Used coffee grounds and drip water fall from the coffee machine through a steel tube into a bin. The tube, 88.9 mm outside, hangs under the kiosk's worktop. Design the piece it hangs from; the tube is welded to it.

Take the tube's axis as the datum, with y negative toward the machine's front. The piece lies flat against the underside of the worktop, round an 80 mm hole. Two M5 button screws pass through it and the worktop into the machine's base, at x ±70, y −60. The machine's two rear screws, at x ±70, y 160, hold only the machine; this piece has no other fixing points.

Tube and attached drain fittings weigh about 2 kg. The place is wet with coffee and rinsing water all day. We build 200 kiosks a year.

Both screws lie on one side of the tube, so the weight tries to peel the plate off the worktop: 20 N x 60 mm = 1,200 N mm at the screw line. A 2 mm plate, 153 mm wide there after the holes, sees about 12 MPa. Thicker sheet would gain nothing.

I take 304, because acidic coffee water would soon get under a coating at the weld. It is one laser-cut blank with no folds.

The tube's hole is 89.8 mm, 0.9 over the tube's nominal size. Only 0.3 over would be too tight: welded stainless tube is commonly sold to ±0.75% on its diameter, so it can measure 89.6 mm and would not go into a hole of 89.2 mm. The smallest tube, 88.2 mm, leaves a gap of 0.8 mm all round, which the weld can still fill. The outline is 164 x 128 mm with 12 mm corners, shifted 8 mm toward the screws. That leaves 12 mm from each screw's centre to the edges and 11 mm of land behind the tube. Screw holes of 5.5 mm give a little play to find the machine's threads.

The model, in CadQuery:

```python
"""Chute flange."""

import cadquery as cq

SKIN = 2
PILOT_CLEAR = 5.5
APPLIANCE_SCREWS = [(x, y) for x in (-70, 70) for y in (-60, 160)]
CHUTE_D = 88.9

flange = (
    cq.Workplane("XY")
    .center(0, -8)
    .rect(164, 128)
    .extrude(-SKIN)
    .edges("|Z")
    .fillet(12)
    .faces(">Z")
    .workplane(origin=(0, 0, 0))
    .hole(CHUTE_D + 0.9)  # welded tube can measure 0.7 over its nominal size
    .pushPoints(APPLIANCE_SCREWS[::2])
    .hole(PILOT_CLEAR)
)

result = flange
```
